Wanted: the outer end of a welded suspension arm, which holds a press-in ball joint; 40 a year. The joint's body is 65.09 mm in diameter and 41 mm long, under a collar of 73 mm. From the joint's axis as datum, two steel tubes arrive from the inner side. They are 50 mm high and 30 mm wide, their middles end 31 mm to each side, and they come in at 28 degrees on some arms and 35 on others. Those at 28 degrees also rise toward the collar's side, by 12 degrees from the part's plane, as they lead away from it. The arms with 35 degrees carry the part with the collar down. The joint brings 16.5 kN across its axis under braking. At full bump it brings 14 kN along the axis, pressing the collar onto its seat. The part is exposed to water and grit.

The tubes decide the outside. At 35 degrees a 30 mm tube covers 37 mm, so its outer edge lies 49 mm from the middle; a 104 mm wide inner edge takes it with room for a weld. Plate of 50.8 mm matches the tubes' height, which the 12 degrees stretch to 51 mm, and is longer than the joint's 41 mm seat. That leaves a pocket 65 mm wide and over 9 mm deep behind the joint. Where the collar is down it opens upward, and left empty it would hold water and grit against the joint. There I have it degreased and filled flush with two-part polyurethane sealant once the joint is in, some 30 ml an arm; a sealant that cures from the air would take over a week at this depth. It has to be cut out before a worn joint is pressed out, and renewed after. On the other arms the pocket opens downward and drains.

The blank is flame-cut from S355, which welds well to the tubes, and then faced and bored. The bore is 65 mm, for 0.09 mm of interference. I bore it after welding, as the heat would pull such a fit out of shape. A 1 mm chamfer leads the joint in, and the flat face beside it takes the collar and the 14 kN.

The inner edge lies 55 mm from the axis, which keeps 22 mm of steel between bore and weld. The nose is rounded at 44 mm and leaves at least 12 mm of wall.

The part in CadQuery (millimetres):

```python
"""Wishbone tip."""

import cadquery as cq

BALL_CUP_D = 65
TIP_BACK = 55
TIP_W = 104
TIP_T = 50.8

TIP_OUTLINE = [
    (TIP_W / 2, -TIP_BACK),
    (TIP_W / 2, -TIP_BACK + 8),
    (42, 45),
    (-42, 45),
    (-TIP_W / 2, -TIP_BACK + 8),
    (-TIP_W / 2, -TIP_BACK),
]


def make_wishbone_blank():
    return (
        cq.Workplane("XY", origin=(0, 0, -TIP_T / 2))
        .polyline(TIP_OUTLINE)
        .close()
        .extrude(TIP_T)
        .edges("|Z and >Y")
        .fillet(44)
    )


tip = (
    make_wishbone_blank()
    # Where the collar is down, the pocket behind the joint is filled flush with sealant
    .faces(">Z")
    .workplane(origin=(0, 0, 0))
    .cskHole(BALL_CUP_D, BALL_CUP_D + 2, 90)
)

result = tip
```
